Inside a snap-action switch, a coil spring pushes two moving pins apart. The guide runs through the spring and keeps it straight.
- It turns on one 6 mm pin and slides on the other. Their centres are 70.7 mm apart at OFF and never come closer than 60.0 mm. Each pin leaves 3.3 mm of length for the guide.
- The spring is 20 mm outside and 14.8 mm inside, 60 mm long free and 27.3 mm solid, with a rate of 10.2 N/mm. It must push about 157 N at OFF.
- At the sliding pin, the spring sits on a disc 20 mm across and 3 mm thick, with a slot cut to suit the guide. The disc rests on 15 mm collars round the pin.
- At the other end, the guide itself carries the spring's thrust, up to 265 N.
- A fitter must be able to lock the spring squeezed, to fit or remove it.
- Greased, dry; 1,500 a year.

The pins leave only 3.3 mm of length, so the guide is a flat strip of 3 mm S355. All its features lie in one plane: it is laser-cut, not bent, then zinc-plated.

- **Width:** 13 mm. Its 13.3 mm diagonal slides inside the 14.8 mm spring.
- **Shoulder:** 20 mm wide, as the spring is, and 15.5 mm short of the pin that the guide turns on. Collar and disc take 10.5 mm at the other end, so the spring is 70.7 - 15.5 - 10.5 = 44.7 mm long at OFF and gives about 157 N. With the pins 60.0 mm apart it would be 34 mm, still clear of solid.
- **Slot:** 7 mm wide, with 13 mm of travel for a slide of 10.7, so the pin never meets an end.
- **Caging hole:** 3 mm, 19 mm from the sliding pin's OFF position. A 2.5 mm pin still goes in freely after plating, and traps the disc with the spring at 32.2 mm, 4.9 above solid.
- **Pivot hole:** 6.2 mm. The thrust presses its edge on the pin: 265 N / (6 x 3 mm) is 15 MPa.

CAD program (FreeCAD, mm):

```python
"""Spring guide."""

from math import cos, hypot, radians, sin
import FreeCAD as App
import Part
from FreeCAD import Vector

THICK = 3
FLOOR = 60
HEAD_Y, CRANK_Z = 229.5, FLOOR + 117
BAIL_Y = HEAD_Y - 25
BAIL_SWING = 32
ANCHOR_R = 63
ANCHOR_ANGLE = 183
SWING = 14.5
ROD_R = 20
TOGGLE_R = 45
CRANK_Y = HEAD_Y + ROD_R * cos(radians(SWING))
ROD_D = 6
STRUT_W = 13
STRUT_SHOULDER = 15.5
STRUT_SLIDE = 12
TOGGLE_Y, TOGGLE_Z = CRANK_Y - TOGGLE_R * cos(radians(SWING)), CRANK_Z + TOGGLE_R * sin(radians(SWING))
ANCHOR_Y, ANCHOR_Z = BAIL_Y + ANCHOR_R * cos(radians(ANCHOR_ANGLE + BAIL_SWING)), CRANK_Z + ANCHOR_R * sin(radians(ANCHOR_ANGLE + BAIL_SWING))
STRUT_L = hypot(TOGGLE_Y - ANCHOR_Y, TOGGLE_Z - ANCHOR_Z)


def patch(x0, y0, x1, y1, r):
    """A rectangular plate between two corners, its corners rounded."""
    plate = Part.makeBox(x1 - x0, y1 - y0, THICK, Vector(x0, y0, -THICK / 2))
    return plate.makeFillet(r, [e for e in plate.Edges if e.BoundBox.ZLength > THICK / 2])


def rounds(d, x, y):
    return Part.makeCylinder(d / 2, THICK, Vector(x, y, -THICK / 2))


def slot(y0, y1, width):
    """A slot along y, between the centres of its two ends."""
    r, z = width / 2, -THICK / 2
    outline = Part.Wire([
        Part.LineSegment(Vector(r, y0, z), Vector(r, y1, z)).toShape(),
        Part.Arc(Vector(r, y1, z), Vector(0, y1 + r, z), Vector(-r, y1, z)).toShape(),
        Part.LineSegment(Vector(-r, y1, z), Vector(-r, y0, z)).toShape(),
        Part.Arc(Vector(-r, y0, z), Vector(0, y0 - r, z), Vector(r, y0, z)).toShape(),
    ])
    return Part.Face(outline).extrude(Vector(0, 0, THICK))


guide = patch(-STRUT_W / 2, -8, STRUT_W / 2, STRUT_L + 7, 5)
guide = guide.fuse(patch(-10, STRUT_L - STRUT_SHOULDER, 10, STRUT_L - STRUT_SHOULDER + 7, 1)).removeSplitter()
guide = guide.cut(rounds(ROD_D + 0.2, 0, STRUT_L))
guide = guide.cut(slot(-1, STRUT_SLIDE, ROD_D + 1))
guide = guide.cut(rounds(3, 0, STRUT_SLIDE + 7))  # a fitter's pin here cages the squeezed spring and its seat

result = guide
Part.show(result)
```
